This is the fixed core of a small brushless motor whose outer bell turns a propeller. Heights count from its mounting face.

- Four M3 screws come from below on a 16 mm square and reach 3 mm above that face.
- Two bearings, 4 x 9 x 4 mm, lie at heights 2 to 6 and 9.5 to 13.5. They must be in line. The upper goes in from above, the lower from below.
- A washer 8 mm across turns below the lower bearing.
- The stator pack fills heights 6 to 13. Its bore is 11.5 mm, with a flat 5.33 mm from the axis, and it is bonded on. Its winding hangs down to height 4, and three 1.8 mm leads leave side by side at height 2, midway between two screws, toward -x, where the flat is.
- The bell, 27.8 mm across, turns above height 5.
- Loads: 15 N of thrust, upward through the lower bearing's outer ring; 0.175 N m on the stator.
- Outdoor use; 12,000 a year.

One tube does most of the work: bearings inside, stator outside. It is 11.45 mm across and turned from aluminium 7075-T6. Both 8.99 mm bearing seats are cut in the same chucking, which keeps them in line.

Between the seats the bore narrows to 7.8 mm. Each bearing stops on this shoulder from its own side. Thrust pushes the lower one up against it: 15 N on 15.7 mm² is 1 MPa. The lower seat runs on to the mounting face, which leaves 0.5 mm round the turning washer.

The stator rests on a 13 mm step at height 6. A milled flat, 5.3 mm from the axis, sets its angle and helps the bond to take the torque. The wall there is still 0.8 mm.

The foot is 3.2 mm thick and stays 1.8 mm below the bell. It is milled to four lobes, one round each M3 thread.

CAD program (CadQuery, mm):

```python
"""Motor base."""

import math
import cadquery as cq

MOTOR_HOLES = 16
FOOT_H, LOBE_D, BASE_HUB_D, STEP_D = 3.2, 5.6, 14.5, 13
TUBE_D, TUBE_TOP, TUBE_BORE = 11.45, 13.5, 7.8  # the stator is bonded on the tube
TUBE_FLAT = 5.3  # on the side of the leads; it clocks the stator and takes its torque
BEARING_W = 4
BEARING_SEAT = 8.99
LOWER_BEARING, UPPER_BEARING = 2, TUBE_TOP - BEARING_W
STATOR_Z = 6


def turned(profile):
    """The half section (r, z) of a round piece."""
    return cq.Workplane("XZ").polyline(profile).close().revolve(360, (0, 0, 0), (0, 1, 0))


def in_hub_corner(edge):
    c = edge.Center()
    return abs(math.hypot(c.x, c.y) - BASE_HUB_D / 2) < 0.01 and min(abs(c.x), abs(c.y)) > 0.1


def foot():
    """The base's four lobes round its hub."""
    body = cq.Workplane("XY").circle(BASE_HUB_D / 2).extrude(FOOT_H)
    for angle in (45, 135):
        body = body.union(
            cq.Workplane("XY").slot2D(MOTOR_HOLES * math.sqrt(2) + LOBE_D, LOBE_D, angle).extrude(FOOT_H)
        )
    return body.edges("|Z").filter(in_hub_corner).fillet(2.6)


seat, bore, tube = BEARING_SEAT / 2, TUBE_BORE / 2, TUBE_D / 2
base = (
    foot()
    .union(turned([(0, 0), (STEP_D / 2, 0), (STEP_D / 2, STATOR_Z), (tube, STATOR_Z), (tube, TUBE_TOP - 0.3), (tube - 0.3, TUBE_TOP), (0, TUBE_TOP)]))
    .cut(turned([(0, 0), (seat + 0.3, 0), (seat, 0.3), (seat, LOWER_BEARING + BEARING_W), (bore, LOWER_BEARING + BEARING_W), (bore, UPPER_BEARING),
                 (seat, UPPER_BEARING), (seat, TUBE_TOP - 0.3), (seat + 0.3, TUBE_TOP), (0, TUBE_TOP)]))
    .cut(cq.Workplane("XY").rarray(MOTOR_HOLES, MOTOR_HOLES, 2, 2).circle(1.5).extrude(FOOT_H))
    .cut(
        cq.Workplane("XY", origin=(-TUBE_FLAT - 1, 0, STATOR_Z))
        .box(1, TUBE_D, TUBE_TOP - STATOR_Z, centered=(False, True, False))
    )
)

result = base
```
